On an exoskeleton glove each finger's knuckle nose slides in a block on its two rods. This part fills the gap between them and so sets the hand's length; for a size 9 hand the gap is 3 mm.

Take the point midway between the rod axes as datum. The rods are 2.5 mm thick, 5.6 to each side. The block's face is 16 wide and runs from 2.4 below to 3.6 above. The plate under the block also runs under the gap, at 2.4 below. The nose bears with a face 8.4 wide, from 1.8 below to beyond the block's top.

A 0.6 mm tendon crosses the gap 2 mm toward the thumb and 0.2 below. It leaves the block through an eyelet whose flange is 2.6 across and stands 0.4 proud. The tendon presses nose and block together with up to 142 N. Other hands need other gaps. Quantity: 80 a year.

Only the thickness matters for the fit, so I print it flat in PETG: the thickness is then a count of layers, and another hand needs only another count. This one is 3 mm.

The outline follows the block's face, 16 x 5.8 mm, and stays 0.2 clear of the plate below. Two 2.8 mm holes hang it on the rods, so it can't drop out.

The eyelet's flange needs a 2.8 mm opening. Closed, that would leave a skin of 0.6 mm under it, so I run it out through the lower edge as a slot. A web of 0.8 mm remains between slot and rod hole.

The nose touches about 38 mm² of it. At 142 N that is under 4 MPa, which PETG bears easily.

The model, in build123d:

```python
"""Length spacer. It hangs on the rods and sets the hand's length. This one is for size 9; the rods' reach allows 2 mm less to 6 mm more.

Drawn lying flat: x toward the thumb, y up from the plate, z from the block's face to the nose.
"""

from build123d import *

EYELET_FLANGE_D = 2.6
SKIN_Z, PAD_T, SLAB_T = 12, 2, 3
BLOCK_X, BLOCK_W, BLOCK_Z = (-55, -31), 16, SKIN_Z + PAD_T + SLAB_T
BLOCK_TOP = 23
BLOCK_GUIDE = (2, 19.2)
ROD_D = 2.5
ROD_Y = 5.6
ROD_Z = 19.4
SPINE_X = -28

with BuildPart() as spacer:
    with BuildSketch():
        with Locations((0, (BLOCK_Z + BLOCK_TOP) / 2 - ROD_Z + 0.1)):
            Rectangle(BLOCK_W, BLOCK_TOP - BLOCK_Z - 0.2)
        with Locations((ROD_Y, 0), (-ROD_Y, 0)):
            Circle(ROD_D / 2 + 0.15, mode=Mode.SUBTRACT)
        with Locations((BLOCK_GUIDE[0], BLOCK_GUIDE[1] - ROD_Z)):
            Circle(EYELET_FLANGE_D / 2 + 0.1, mode=Mode.SUBTRACT)
            Rectangle(EYELET_FLANGE_D + 0.2, BLOCK_W, align=(Align.CENTER, Align.MAX), mode=Mode.SUBTRACT)
    extrude(amount=SPINE_X - BLOCK_X[1])

result = spacer.part
```
